Two coils of 1,400 turns each, in series on 230 V, 50 Hz, drive the magnet of a small washer pump, and this part carries their flux to it. Taking the rotor's axis and the magnet's lower end as datum, the magnet is 19 mm across, 40 mm long and magnetised with two poles across, and it turns inside a plastic well of up to 24.6 mm outside; the coil formers are centred 14 mm to the left and right, lie 13.3 to 48.7 mm forward of the axis, and have openings 12.2 mm wide and 40.8 mm high, level with the magnet. The surrounding cup ends 61.7 mm forward and 29.5 mm to each side, and is filled with resin after assembly. The rotor must start from rest, in either direction; 20,000 pumps are built a year.

A single alternating field has to start and turn a two-pole magnet. The stator is a U of 80 stamped laminations, 0.5 mm thick, in M400-50A. Thin sheets keep eddy currents low at 50 Hz.

- **Legs.** Each is 12 x 40 mm. Peak flux density is 115 / (4.44 x 50 x 1,400 x 0.00048) = 0.77 T, well short of saturation. The yoke is 12 mm wide too, as it carries the same flux.
- **Open end.** The legs are straight and of constant width outside, so finished coils slide on. They have 0.1 mm of play a side across the leg, and 0.4 mm along the stack, where 80 sheet tolerances add up. Strip 2% over its nominal thickness would use up all of that, so stack to a height of 40 mm and let the count vary about 80.
- **Bore.** At 25.2 mm it clears the well by 0.3 mm. The legs run 12 mm past the axis, so each pole face spans about 100 degrees.
- **Steps.** Two opposite quarters of the bore are set back 0.8 mm. The magnet then parks askew to the field, which can turn it from rest.

CAD program (CadQuery, mm):

```python
"""Stator. The rotor's axis is Z and forward is -Y; the magnet's lower end is at z = STACK_Z, not at 0."""

import math

import cadquery as cq

STACK_Z, STACK_H, POLE_W, POLE_GAP, POLE_BORE, POLE_STEP, POLE_TIP, YOKE_Y = 26, 40, 12, 16, 25.2, 0.8, 12, -49

body = (
    cq.Workplane("XY", origin=(0, YOKE_Y - POLE_W, STACK_Z))
    .box(POLE_GAP + 2 * POLE_W, POLE_TIP - YOKE_Y + POLE_W, STACK_H, centered=(True, False, False))
    .edges("|Z")
    .fillet(1)
)
gap = cq.Workplane("XY", origin=(0, YOKE_Y, STACK_Z)).box(
    POLE_GAP, POLE_TIP - YOKE_Y, STACK_H, centered=(True, False, False)
)
bore = cq.Workplane("XY", origin=(0, 0, STACK_Z)).circle(POLE_BORE / 2).extrude(STACK_H)

# stepped poles park the magnet askew, so that it starts
r = POLE_BORE / 2 + POLE_STEP
step = (
    cq.Workplane("XY", origin=(0, 0, STACK_Z))
    .lineTo(r, 0)
    .threePointArc((r * math.sqrt(0.5), r * math.sqrt(0.5)), (0, r))
    .close()
    .extrude(STACK_H)
)

result = (
    body.cut(gap)
    .cut(bore)
    .cut(step)
    .cut(step.rotate((0, 0, 0), (0, 0, 1), 180))
)
```
